- Hinge piece at the bottom of a small antenna mast on a drone.
- Datum: hinge axis (y); z up along the mast when it stands.
- The mast is a 5 mm laminate rod with its end at z = 8.
- A foot carries the hinge. It has one upright ear, rounded at the top to a 5 mm radius about the hinge, whose flat face lies 2 mm to one side of the mast's axis, and a flat base at z = -6.5.
- One M3 screw through ear and knuckle clamps the two face to face.
- The mast must stop upright by itself and fold 90° towards +x by hand.
- It carries a 30 g antenna 84 mm above the hinge.
- 3,000 a year, outdoors.

The load is slight, 0.3 N at 84 mm, so the task is to stop, clamp and hold the rod in one small piece. I mould it in PA6-GF30.

The lower part is a tongue 4 mm thick, which puts its side against the ear. A 3.2 mm hole takes the screw. On the -x side the tongue runs down to a heel at z = -6.5. Upright, the heel sits on the foot's base and blocks any further turn that way. On the +x side the tongue is rounded to a 5 mm radius about the hinge, so it clears the base as the mast folds.

Above it, a socket up to 9 mm across grips 11 mm of the rod. Its bore has 0.1 mm for glue and 0.6° of draft for the slide that forms it. Laid flat the mast has no stop, and the clamped faces alone hold it.

The model, in CadQuery:

```python
"""Mast knuckle. Its rounded heel meets the foot when the mast stands upright."""

from math import acos, atan2, cos, degrees, hypot, radians, sin, tan
import cadquery as cq

DRAFT = 1
CORE_DRAFT = 0.6
GLUE_GAP = 0.1
M3_CLOSE = 3.2
MAST_HINGE_Z = 9
MAST_D = 5
MAST_SEAT = 8
MAST_GRIP = 11
MAST_SOCKET_D = 9
MAST_FOOT_BASE = 2.5
TONGUE = 4
MAST_EAR_R = 5


def polar(x, y, r, angle):
    return x + r * cos(radians(angle)), y + r * sin(radians(angle))


def band(*wheels):
    """The outline of a taut band laid anticlockwise round circles (x, y, r)."""
    runs = []
    for (x0, y0, r0), (x1, y1, r1) in zip(wheels, wheels[1:] + wheels[:1]):
        side = degrees(atan2(y1 - y0, x1 - x0) - acos((r0 - r1) / hypot(x1 - x0, y1 - y0)))
        runs.append((polar(x0, y0, r0, side), polar(x1, y1, r1, side), side))
    outline = cq.Workplane("XZ").moveTo(*runs[-1][1])
    for (x, y, r), before, after in zip(wheels, runs[-1:] + runs, runs):
        sweep = (after[2] - before[2]) % 360
        outline = outline.threePointArc(polar(x, y, r, before[2] + sweep / 2), after[0]).lineTo(*after[1])
    return outline.close()


def turned(*profile):
    """A solid of revolution about z from (radius, z) corners."""
    return cq.Workplane("XZ").polyline(profile).close().revolve(360, (0, 0, 0), (0, 1, 0))


def drafted(outline, width, draft=DRAFT):
    """An outline in x and z, drawn to both sides of the parting plane y = 0."""
    return outline.extrude(width / 2, both=True, taper=draft)


def cross_hole(d, length=60):
    """A round hole along y."""
    return cq.Workplane("XZ").circle(d / 2).extrude(length / 2, both=True)


def tube_seat(d, depth, draft=0):
    """The room for a bonded tube, from its shoulder at z = 0 to its chamfered mouth."""
    r = (d + GLUE_GAP) / 2
    mouth = r + depth * tan(radians(draft))
    return turned((0, 0), (r, 0), (mouth, depth - 0.5), (mouth + 0.5, depth), (0, depth))


heel, r = MAST_HINGE_Z - MAST_FOOT_BASE, MAST_SOCKET_D / 2
result = (
    drafted(band((-4, 1 - heel, 1), (0, 0, MAST_EAR_R), (2, MAST_SEAT - 1.5, 1), (-2, MAST_SEAT - 1.5, 1)), TONGUE)
    .union(turned((0, MAST_SEAT - 2.6), (r, MAST_SEAT - 2), (r - 0.5, MAST_SEAT + MAST_GRIP), (0, MAST_SEAT + MAST_GRIP)))
    .cut(tube_seat(MAST_D, MAST_GRIP, CORE_DRAFT).translate((0, 0, MAST_SEAT)))
    .cut(cross_hole(M3_CLOSE))
)
```
